Our actuator pushes the bonnet through a 12.7 mm pin in a fork 30 mm wide. Your part connects that pin to the rod.

The rod is a 28 mm tube with an M24x1.5 internal thread, 15 mm deep. From its end face, the pin's centre lies 10 mm out, square to the rod. The fork's floor is 20 mm beyond the pin's centre, and the part swings a little about the pin. Inside the rod, the screw's tip comes to 16.5 mm from the end face.

At assembly, a wiper for a 28 mm rod is slid over the part, so nothing may stand out further than the rod does. It carries 4,450 N either way and 4.9 N m of twist, in rain and mud. The yearly number is 10,000.

The wiper limits the diameter to the rod's own 28 mm, so a plain round end, turned from C45 bar and cross-drilled, is enough. Paint keeps off the rust.

The hole is 12.8 mm, for easy fitting with 0.1 mm of play. The nose ends 10 mm past the pin's centre. Its chamfered corner swings at a radius of 16.5 mm, inside the 20 mm to the fork's floor.

At 4,450 N the section beside the hole, 270 mm², carries 16 MPa. The 3.6 mm of steel beyond the hole sees about 4,450/(2 x 3.6 x 27) = 23 MPa in shear.

The threaded spigot is 12 mm long, 4.5 mm short of the screw's tip. A 3 mm relief at its root lets the shoulder pull up tight on the rod's face, and about five turns engage. A small chamfer at the shoulder helps the wiper across the joint.

The model, in OpenSCAD:

```openscad
// Rod end.

$fn = 96;

PIN_HOLE = 12.8;  // takes the 12.7 mm (1/2 inch) pin
ROD_D = 28;
ROD_END_L = 20;
ROD_EYE = 10;
ROD_THREAD = 24;
ROD_END_SPIGOT = 12;

RELIEF_D = ROD_THREAD - 2.2;
RELIEF_L = 3;
ROD_END_SHANK = [
    [RELIEF_D, ROD_END_SPIGOT],
    [ROD_THREAD, ROD_END_SPIGOT - 1.1],
    [ROD_THREAD, RELIEF_L],
    [RELIEF_D, RELIEF_L],
    [RELIEF_D, 0],
    [ROD_D - 0.8, 0],
    [ROD_D, -0.4],
];
ROD_END_NOSE = [[ROD_D, 1.2 - ROD_END_L], [ROD_D - 2.4, -ROD_END_L]];

// The half section of a round piece, ready to revolve.
module section(profile) {
    polygon([for (p = profile) [p[0] / 2, p[1]]]);
}

module end() {
    rotate_extrude()
        section(concat(
            [[0, ROD_END_SPIGOT]], ROD_END_SHANK, ROD_END_NOSE, [[0, -ROD_END_L]]
        ));
}

module pin() {
    translate([0, 0, -ROD_EYE])
        rotate([0, 90, 0])
            cylinder(d = PIN_HOLE, h = 2 * ROD_D, center = true);
}

difference() {
    end();
    pin();
}
```
